A slit clamp grips a height-adjusting rod on a drop tester. This part draws the slit shut when a hand lever is turned. Depths are from the clamp's front face, on this part's axis.

- The aluminium clamp has a 9 mm clearance hole to the slit, whose middle is at 14 mm. The slit is 1.5 mm wide.
- Behind it is an M8 thread to 27 mm.
- The lever is a 10 mm bar with an 8.96 mm spigot, 14 mm long, which is glued into this part with retaining compound. It stands at right angles to the axis, and its end is 90 mm from it.
- The hand pushes with up to 150 N there.
- A button-head screw, 9.5 mm wide and 2.75 mm high, stands on the clamp's face 20 mm left and 14 mm above. Part and lever must pass it.
- It is tightened and freed many times a week.

Annual need: one.

The hand's 150 N at 90 mm is 13.5 N·m. With M8 this draws the clamp with about 13.5 / (0.2 × 0.008) = 8.4 kN, or 230 MPa in the thread. I use 42CrMo4, which carries this with a good margin.

The M8 shank is 24 mm long, which puts about 9 mm of it in the thread behind the slit. A 16 mm neck bears on the clamp's face at about 61 MPa. The neck is 4 mm high and raises the lever, which clears the neighbouring screw by about 3 mm. The head itself passes beside that screw.

The head is 36 mm in diameter and 14 mm thick. A 9 mm hole for the lever leaves 2.5 mm of metal on either side. The hole is 15.5 mm deep, and a flat milled 16.5 mm from the axis gives the lever's shoulder a square seat. The screw is turned first, then the flat is milled and the hole reamed.

The part in build123d (millimetres):

```python
"""Lock screw. The lever's seat faces +x."""

from build123d import *

FINE_LEAD = 0.3
KNOB_EDGE = 1.5
THREAD_LEAD = {4: 0.5, 8: 0.8, 12: 1.2}
LOCK_D, LOCK_T = 36, 14
LOCK_NECK_D = 16
LOCK_NECK_L = 4
LOCK_SHANK = 24
LEVER_SEAT = 16.5
LEVER_HOLE = 9
LEVER_DEPTH = 15.5
LEVER_SEAT_Z = LOCK_NECK_L + LOCK_T / 2
LOW = (Align.CENTER, Align.CENTER, Align.MIN)
HIGH = (Align.CENTER, Align.CENTER, Align.MAX)
RIGHT = Rot(0, 90, 0)


class Bored(BasePartObject):
    """A hole from the face down, plain or with a counterbore (diameter, depth), a countersink or a lead-in at both ends."""

    def __init__(self, d, depth, counterbore=None, countersink=None, lead_in=0):
        r = d / 2
        if counterbore:
            mouth = [(counterbore[0] / 2, 0), (counterbore[0] / 2, -counterbore[1]), (r, -counterbore[1])]
        elif countersink or lead_in:
            rim = countersink / 2 if countersink else r + lead_in
            mouth = [(rim, 0), (r, r - rim)]
        else:
            mouth = [(r, 0)]
        end = [(r, lead_in - depth), (r + lead_in, -depth)] if lead_in else [(r, -depth)]
        section = Face(Wire.make_polygon([(x, 0, z) for x, z in [(0, 0), *mouth, *end, (0, -depth)]]))
        super().__init__(Solid.revolve(section, 360, Axis.Z), mode=Mode.SUBTRACT)


with BuildPart() as screw:
    with Locations((0, 0, LOCK_NECK_L)):
        Cylinder(LOCK_D / 2, LOCK_T, align=LOW)
    chamfer(screw.edges().sort_by(Axis.Z)[-1], KNOB_EDGE)
    Cylinder(LOCK_NECK_D / 2, LOCK_NECK_L, align=LOW)
    Cylinder(8 / 2, LOCK_SHANK, align=HIGH)
    chamfer(screw.edges().sort_by(Axis.Z)[0], THREAD_LEAD[8])
    with Locations(Pos(LEVER_SEAT, 0, LEVER_SEAT_Z) * RIGHT):
        Box(LOCK_D, LOCK_D, LOCK_D, align=LOW, mode=Mode.SUBTRACT)
        Bored(LEVER_HOLE, LEVER_DEPTH, countersink=LEVER_HOLE + 2 * FINE_LEAD)

result = screw.part
```
